- Part of a small rocker that sets the pull of a ground-pressure spring. It joins the rocker's two cheeks at the top and holds the M10 setting screw.
- Datum: the rocker's pivot. The screw's axis crosses 55 mm above it, midway between the cheeks.
- The cheeks' inner faces are 54 mm apart. Their heads are 26 mm wide and end 14 mm above the screw's axis.
- The screw pushes with up to 3 kN along its axis, and a lock nut 16 mm across flats is drawn up on one side.
- Dust and mud, constant small shocks.
- 1,050 a year.

Square bar suits this better than round: the lock nut gets a flat seat, and the bar lies true in the welding jig. At 20 mm it covers the 16 mm nut and gives the screw two diameters of thread, so shocks don't wear it loose. It also leaves 3 mm of cheek on each side and 4 mm above for the welds.

The weakest section is at the hole, where only 10 mm of width remains. Taken as freely supported, 3 kN in the middle of 54 mm is 40 N m, or 61 MPa. The welded ends make it less.

So the part is S355 bar sawn to 54 mm, the gap itself, which sets the cheeks apart without a spacer. One hole is drilled and tapped through the middle in a jig.

The part in FreeCAD (millimetres):

```python
"""Rocker bar. Joins the cheeks' upper arms, and holds the setting screw.

The origin is the middle of the bar, 55 above the rocker's pivot. x runs along the screw, y up, z along the bar.
"""

import FreeCAD as App
import Part
from FreeCAD import Vector

SPRING_D = 50
ROCKER_BAR = 20
ROCKER_GAP = SPRING_D + 4


bar = Part.makeBox(ROCKER_BAR, ROCKER_BAR, ROCKER_GAP, Vector(-ROCKER_BAR / 2, -ROCKER_BAR / 2, -ROCKER_GAP / 2))
bar = bar.cut(Part.makeCylinder(10 / 2, 2 * ROCKER_BAR, Vector(-ROCKER_BAR, 0, 0), Vector(1, 0, 0)))

result = bar
Part.show(result)
```
